In a screwdriver spindle's torque setting, a hand-turned ring with a 24 mm bore slides round on the front of this washer, and three 2 mm pins, 120 degrees apart on a 10 mm radius, carry the load on from its back. The washer moves along the 16 mm thread of a fixed nose but must not turn; the pins slide in holes in the nose's 23.9 mm neck, behind the thread. The load is 14 to 140 N and reaches 158 N for a moment at each screw. A sprung 2 mm ball in the ring, on the same 10 mm radius, has to hold the setting in steps of about 0.01 N m, where one turn of the ring changes the torque by 0.106 N m. Make 1,200 a year.

A ring that slides and a ball that clicks both wear the front face, so I choose 16MnCr5, turned, case-hardened to 58 HRC and ground. The washer is 23.8 mm outside and 16.2 mm inside, 0.1 mm clear of ring and nose all round.

Twelve dimples give 0.106 / 12 = 0.009 N m a step. Each is a 90 degree cone, 1.6 mm wide. A 2 mm ball touches such a cone on a circle of 1.41 mm, so it rests on the flank and not on the edge.

At the back, the pins stand in three pockets of 2.3 mm, 1.2 mm deep, and these keep the washer from turning. The pockets lie midway between dimples. In line with one, they would leave only 1 mm of the 3 mm thickness; as placed, 1.8 mm remains under each pin, which presses with at most 53 N.

CAD program (CadQuery, mm):

```python
"""Adjusting washer."""

import cadquery as cq

PILOT_D = 24
NOSE_THREAD = 16
WASHER_T = 3
WASHER_OUTSIDE, WASHER_BORE = PILOT_D - 0.2, NOSE_THREAD + 0.2
PIN_R = 10
PINS = 3
PIN_START = 90
PIN_POCKET, PIN_SINK = 2.3, 1.2  # their ends keep the washer from turning
CLICKS, DIMPLE_D, DETENT_ANGLE = 12, 1.6, 15

washer = (
    cq.Workplane("XY")
    .circle(WASHER_OUTSIDE / 2)
    .circle(WASHER_BORE / 2)
    .extrude(WASHER_T)
    .edges("%CIRCLE")
    .chamfer(0.2)
    .faces(">Z")
    .workplane()
    .polarArray(PIN_R, PIN_START, 360, PINS)
    .hole(PIN_POCKET, PIN_SINK)
)

dimple = cq.Solid.makeCone(DIMPLE_D / 2, 0, DIMPLE_D / 2)
dimples = (
    cq.Workplane("XY")
    .polarArray(PIN_R, DETENT_ANGLE, 360, CLICKS)
    .eachpoint(lambda loc: dimple.moved(loc))
)

result = washer.cut(dimples)
```
